- Stands behind a vacuum chamber, carries its hinged lid and hides the cables to it. 150 a year, indoors.
- Datum: the chamber's axis and its collar's underside. Sizes are mm back / up.
- Collar: six M4 screws, 22 either side of the middle, 35.5, 88.5 and 109 up, through spacers that end 91 back.
- Lid: turns on 5 mm shoulder screws at 99 / 265.5; the hinge is 77 wide, its shafts held by M3 at 108.3 / 281.5. Its flat top lies 5.5 below the pivots. It must rest open at 120°.
- Splinter guard: its ends lie on side faces 80 apart, M3 at 103.5 / 141.5 and 220.5.
- Right side: 15-way D-sub socket at 119.5 / 77.5; lid switch at 127.7 / 246.8, adjustable.
- Rear cover: M3, 31 either side, 30.5, 157.5 and 284.5 up.
- Cables: two clips on M3 clinch studs, in the middle of the front wall, 69.5 and 113.5 up.
- Earth: one of the cables carries 1 kV, so pillar and cover need a protective earth. Its ring terminal lies on a toothed washer under the collar screw 22 left, 88.5 up.
- Load: 30 N pushes the open lid rearward, 454 up.

A post that also holds cables wants to be a channel. This one is 1.5 mm steel, laser-cut, folded and powder-coated. The front wall faces the chamber and closes the guard's gap. The sides are 80 mm apart outside and 77 mm inside, to suit guard and hinge. Returns of 13.5 mm stiffen the back edges, take the cover's nuts, and leave 53 mm open for wiring.

- **Ears.** The sides rise past the front wall as two ears. A relief parts them from its bends. The 5 mm pivot holes are reamed in line after folding, because bends would put finished holes out of line.
- **Rest.** The ears' front edges slope at 60°, so the lid's top lies flat on them at 120°, on about 20 mm of each.
- **Screws.** They sit near the sides, which carry the load. A 30 N push puts at most 30 × 418.5 / 73.5 = 171 N on the top pair.
- **Switch.** Slots let it be set.
- **Earth.** Powder coat insulates. A spot 10 mm across is masked round the earth terminal's screw hole, on the inside of the front wall. The cover is earthed through its screws, so the threads of its nuts stay bare too, and so do the cover's seats under the screw heads.

The model, in build123d:

```python
"""Pillar. x runs rearward from the chamber's axis; z counts from the bench, 186.5 below the collar's underside."""

from build123d import *

UP = (0, 0, 1)
REAR = (1, 0, 0)
LEFT = (0, 1, 0)
RIGHT = (0, -1, 0)
UNDER = (Align.CENTER, Align.CENTER, Align.MAX)
BOTH = (1, -1)
CLEAR = {3: 3.4, 4: 4.5, 5: 5.5, 8: 8.5}


def spot(x, y, z, way=UP):
    """A place whose z axis looks that way."""
    return Location(Plane((x, y, z), x_dir=LEFT if way[0] else REAR, z_dir=way))


def out(places, by):
    """The same places, shifted along their own z."""
    return [place * Pos(0, 0, by) for place in places]


CASE_H = 175
FOOT_H = 10
DECK_Z = FOOT_H + CASE_H
DECK_PLATE_T = 1.5
COLLAR_H = 115
COLLAR_Z = DECK_Z + DECK_PLATE_T
GLASS_H = 125
GASKET_T = 2.5
GLASS_Z = COLLAR_Z + COLLAR_H + GASKET_T
LID_T = 15
LID_OPEN = 120
LID_Z = GLASS_Z + GLASS_H + GASKET_T
PIVOT_X, PIVOT_UP = 99, 5.5
PIVOT_Z = LID_Z + LID_T + PIVOT_UP
PIVOT_PLATE_L = 18.5
PIVOT_PLATE_T = 2
PIVOT_PLATE_ANGLE = 60
PIVOT_PLATE_SCREW = spot(PIVOT_PLATE_L, 0, PIVOT_PLATE_T)
PILLAR_X, PILLAR_BACK, PILLAR_W, PILLAR_T = 91, 143.5, 80, 1.5
PILLAR_FRONT_Z = 444.5
PILLAR_EAVES = 478
PILLAR_RIDGE = 490
PILLAR_IN = PILLAR_W / 2 - PILLAR_T
PILLAR_RETURN = 13.5
PILLAR_SCREWS = [spot(PILLAR_X + PILLAR_T, j * 22, z, REAR) for z in (275, 222, 295.5) for j in BOTH]  # near the side walls, which carry the open lid
COVER_SCREWS = [spot(PILLAR_BACK + PILLAR_T, j * 31, z, REAR) for z in (217, 344, 471) for j in BOTH]
GUARD_SCREWS = [spot(103.5, j * PILLAR_W / 2, z, (0, j, 0)) for j in BOTH for z in (407, 328)]
PIVOT_SCREWS = [spot(PIVOT_X, j * PILLAR_W / 2, PIVOT_Z, (0, j, 0)) for j in BOTH]
PIVOT_D = 5
PIVOT_PLATES = [place * Rot(0, 0, -j * PIVOT_PLATE_ANGLE) for j, place in zip(BOTH, out(PIVOT_SCREWS, -PILLAR_T - PIVOT_PLATE_T))]
SWITCH_X, SWITCH_Z, SWITCH_T = 127.7, 433.3, 10.3
SWITCH = Location(Plane((SWITCH_X, SWITCH_T - PILLAR_IN, SWITCH_Z), x_dir=UP, z_dir=RIGHT))
SWITCH_SCREWS = [spot(i * 11.1, -i * 5.15, SWITCH_T + PILLAR_T) for i in BOTH]  # V3 microswitch
SWITCH_SLOT = 5
CLIP_STUDS = [spot(PILLAR_X + PILLAR_T, 0, z, REAR) for z in (256, 300)]
DSUB = spot(119.5, -PILLAR_W / 2, 264, RIGHT)
DSUB_SCREWS = [spot(0, j * 16.65, 0) for j in BOTH]
DSUB_BACK = (10.7, 27.5)


def span(width):
    return -width / 2, width / 2


def drill(places, d, depth):
    with Locations(*places):
        Cylinder(d / 2, depth, align=UNDER, mode=Mode.SUBTRACT)


def outline(points, plane=Plane.XY):
    """A polygon of (u, v), or (u, v, radius) where the corner is round."""
    with BuildSketch(plane) as sketch:
        area = sum(a[0] * b[1] - a[1] * b[0] for a, b in zip(points, [*points[1:], points[0]]))
        Polygon(*[p[:2] for p in points[::1 if area > 0 else -1]], align=None)
        for u, v, radius in (p for p in points if len(p) == 3):
            fillet(sketch.vertices().sort_by_distance((u, v, 0))[0], radius)
    return sketch.sketch


def along_y(points, y, mode=Mode.ADD):
    """Extrudes an outline of (x, z) between two values of y."""
    extrude(outline(points, Plane.XZ.offset(-y[0])), y[1] - y[0], dir=LEFT, mode=mode)


def along_z(points, z, mode=Mode.ADD):
    """Extrudes an outline of (x, y) between two values of z."""
    extrude(outline(points, Plane.XY.offset(z[0])), z[1] - z[0], dir=UP, mode=mode)


def folded(path, t):
    """The section of a sheet that lies to the left of a path. Bends have one thickness of inside radius, or a point's third value."""
    points = [Vector(*p[:2]) for p in path]
    normals = [Vector(a.Y - b.Y, b.X - a.X).normalized() for a, b in zip(points, points[1:])]
    near, far = [], []
    for given, point, a, b in zip(path, points, [normals[0], *normals], [*normals, normals[-1]]):
        across = point + (a + b) * (t / (1 + a.dot(b)))
        inside, bend = given[2] if len(given) == 3 else t, a.cross(b).Z
        near.append((point.X, point.Y, inside + t * (bend > 0)) if a is not b else (point.X, point.Y))
        far.append((across.X, across.Y, inside + t * (bend < 0)) if a is not b else (across.X, across.Y))
    return near + far[::-1]


def pillar_blank():
    y, lip, bend = PILLAR_W / 2, PILLAR_W / 2 - PILLAR_RETURN, 2 * PILLAR_T
    ear, slot = PILLAR_X + bend, PILLAR_X + bend + 2  # a relief parts the hinge's ears from the front wall; they begin behind its bends
    open_lid = Pos(PIVOT_X, 0, PIVOT_Z) * Rot(0, LID_OPEN, 0)
    peak, knee = [(open_lid * Pos(-reach, 0, -PIVOT_UP)).position for reach in (50, 10)]  # the open lid leans on this edge
    gable = [(PILLAR_X, COLLAR_Z), (PILLAR_BACK, COLLAR_Z), (PILLAR_BACK, PILLAR_EAVES - 1), (PILLAR_BACK - bend, PILLAR_EAVES - 1), (PILLAR_BACK - bend, PILLAR_EAVES + 2),
             (peak.X, peak.Z, 2), (knee.X, knee.Z, 2), (ear, knee.Z - 2, 2), (ear, PILLAR_FRONT_Z + PILLAR_T),
             (slot, PILLAR_FRONT_Z + PILLAR_T, 0.6), (slot, PILLAR_FRONT_Z, 0.6), (PILLAR_X, PILLAR_FRONT_Z)]
    with BuildPart() as pillar:
        along_z(folded([(PILLAR_BACK, lip), (PILLAR_BACK, y), (PILLAR_X, y), (PILLAR_X, -y), (PILLAR_BACK, -y), (PILLAR_BACK, -lip)], PILLAR_T), (COLLAR_Z, PILLAR_RIDGE))
        along_y(gable, span(PILLAR_W), Mode.INTERSECT)
        drill(PILLAR_SCREWS, CLEAR[4], PILLAR_T)
        drill(CLIP_STUDS, 3, PILLAR_T)
        drill(out([plate * PIVOT_PLATE_SCREW for plate in PIVOT_PLATES], PILLAR_T), CLEAR[3], PILLAR_T)  # for the screws that hold the hinge's shafts
        drill(GUARD_SCREWS + out(COVER_SCREWS, -PILLAR_T), CLINCH_HOLE[3], PILLAR_T)
        with BuildSketch(*[SWITCH * place for place in SWITCH_SCREWS]):
            SlotOverall(SWITCH_SLOT, CLEAR[3])
        extrude(amount=-PILLAR_T, mode=Mode.SUBTRACT)
        with BuildSketch(DSUB):
            Rectangle(*[size + 0.5 for size in DSUB_BACK])
            SlotCenterPoint((0, 0), DSUB_SCREWS[0].position, CLEAR[3])
        extrude(amount=-PILLAR_T, mode=Mode.SUBTRACT)
        with Locations(DSUB * Pos(-1, -33)):
            Box(10, 14, PILLAR_T, align=UNDER, mode=Mode.SUBTRACT)  # spare cable way
    return pillar.part


CLINCH_HOLE = {3: 4.2, 4: 5.4}

with BuildPart() as pillar:
    add(pillar_blank())
    drill(PIVOT_SCREWS, PIVOT_D, PILLAR_T)  # H7, in line

result = pillar.part
```
